- Job: closes the back of a toy forklift's cab and keeps its two side walls apart, while the driver stays visible from behind through a view of at least 38 × 30 mm.
- Datum: middle of the piece's lower edge, on its front face. The piece leans forward by 5 degrees; heights are measured along it.
- Side walls: 2.5 mm thick, inner faces 65 mm apart. Each has a slot 16.3 mm high and 2.8 mm wide, centred 26 mm up.
- Two ledges carry the lower edge, 17.5 to 20 mm either side of the middle. Each has a groove 2.8 mm wide with a 4 mm lip in front.
- The roof's underside is 53.5 mm up at its nearest.
- The side walls go on sideways once this piece stands. Nothing may project beyond their outer faces.
- Load: a child's grip on the cab. Indoors.
- 30,000 a year.

Everything here lies in one plane, so a flat piece of 2.5 mm MDF, laser cut, does the job. The plate is 65 mm wide and fits between the walls without a step. One plain tab on each side, 16 mm wide and 2.5 mm long, enters the wall's slot and ends flush with its outer face. Its corners are rounded by 0.4 mm so that the wall finds it easily. The tabs need no lock of their own, since the walls trap them from both sides.

At 53.4 mm the plate just clears the sloping gap under the roof. The opening is 44 mm wide and 37.5 mm high, with 2 mm corners. It leaves bars of about 8 mm above and below and 10.5 mm at the sides, where the tabs join.

The part in FreeCAD (millimetres):

```python
"""Window frame, drawn lying on its front face: x runs up the piece from the middle of its lower edge, y across, z to the rear."""

import FreeCAD as App
import Part
from FreeCAD import Vector

T = 2.5
LEAD = 0.4  # lead-in at the corners of a plain tab
SIDE_Y = 32.5
SCREEN_LENGTH = 53.4
SCREEN_TAB, SCREEN_TAB_WIDTH = 26, 16
SCREEN_WINDOW = (26.75, 37.5, 44)  # the middle's place along the plate, height, width


def block(u0, u1, v0, v1, radius=0):
    """A block of the plate's thickness, its upright edges rounded if a radius is given."""
    box = Part.makeBox(u1 - u0, v1 - v0, T, Vector(u0, v0, 0))
    if radius:
        upright = [e for e in box.Edges if e.BoundBox.ZLength > T / 2]
        box = box.makeFillet(radius, upright)
    return box


def edge_pair(u, half, width):
    """Plain tabs on both side edges of a plate whose height lies along u, as one bar across it.

    Each ends flush with the plate that it enters.
    """
    return block(u - width / 2, u + width / 2, -half - T, half + T, LEAD)


plate = block(0, SCREEN_LENGTH, -SIDE_Y, SIDE_Y)
tabs = edge_pair(SCREEN_TAB, SIDE_Y, SCREEN_TAB_WIDTH)

middle, height, width = SCREEN_WINDOW
window = block(middle - height / 2, middle + height / 2, -width / 2, width / 2, 2)

result = plate.fuse(tabs).removeSplitter().cut(window)
Part.show(result)
```
